Please design the thumb piece for the release of a hot-swap power supply. It covers the bare end of a steel tongue.

Datum: the piece's rear edge, on the tongue's mid-plane.
- The tongue is 14 mm wide and 1 mm thick, and reaches 9.9 mm past the datum, with 1 mm corner radii.
- A barb, 3.6 mm wide, is lanced from it. Its free end lies 4 mm from the datum and stands 0.7 mm off the face away from the thumb. It points back toward the datum, and must keep the piece on for good once pushed home.
- The thumb pushes square to the tongue with 10 N, at worst 20 N.
- On the side away from the thumb, a mains plug passes 2.6 mm from the mid-plane.
- The front end may lie up to 27 mm from the datum.

Indoor use, up to 60 °C; flame class V0. 50,000 a year, pushed on by hand.

A moulding in PC-ABS V0 gives a smooth grip, the flame class and a snap fit in one piece. It measures 20 × 17 × 3.6 mm, so its face stays 0.8 mm clear of the plug.

A slide forms the pocket: 14.3 × 1.4 mm at the mouth, 10 mm deep, with 0.5° of draft. That leaves 1.1 mm walls over the tongue. In the wall away from the thumb is a 4.6 mm square window. The barb, short and of 1 mm steel, hardly gives: as the cap is pushed on, this wall bulges some 0.4 mm to pass it, then springs back. The barb now stands in the window and bears on its rear edge, about 0.3 mm behind the barb's tip, so the cap can't be drawn off.

The solid front half would be 3.6 mm thick beside 1.1 mm walls, and would sink. Two recesses, 1.7 mm deep, core it from the thumb's side. The rib between them, 1.2 mm at the surface, gives the thumb a hold. The front corners are rounded 1.5 mm and the rims 0.7 mm.

CAD program (CadQuery, mm):

```python
"""Latch cap. Lies flat: the mouth of its pocket at x = 0, the window toward +z."""

import cadquery as cq

PLAY = 0.1
TONGUE_W = 14
CAP_X, CAP, POCKET, POCKET_T = 277.3, (20, 3.6, 17), 10, 1.4
BARB_X = 283
BARB = 3.6

length, thick, width = CAP
outline = (
    cq.Sketch()
    .push([(length / 2, 0)])
    .rect(length, width)
    .reset()
    .vertices(">X")
    .fillet(1.5)
)
cap = cq.Workplane("XY").placeSketch(outline).extrude(thick / 2, both=True, taper=1.5)
cap = cap.faces("|Z").edges("not <X").fillet(0.7)

pocket = cq.Workplane("YZ").rect(TONGUE_W + 0.3, POCKET_T).extrude(POCKET, taper=0.5)
window = cq.Workplane("XY", origin=(BARB_X - CAP_X + 0.3, 0, 0)).box(
    BARB + 1, BARB + 1, thick, centered=(True, True, False)
)

# cored from the thumb's side, which leaves a rib for its hold
core = cq.Sketch().rect(3.2, width - 3.4).vertices().fillet(0.6)
cores = (
    cq.Workplane("XY", origin=((POCKET + length) / 2, 0, -thick / 2))
    .rarray(4.4, 1, 2, 1)
    .placeSketch(core)
    .extrude(thick / 2 - PLAY, taper=1.5)
)

result = cap.cut(pocket).cut(window).cut(cores)
```
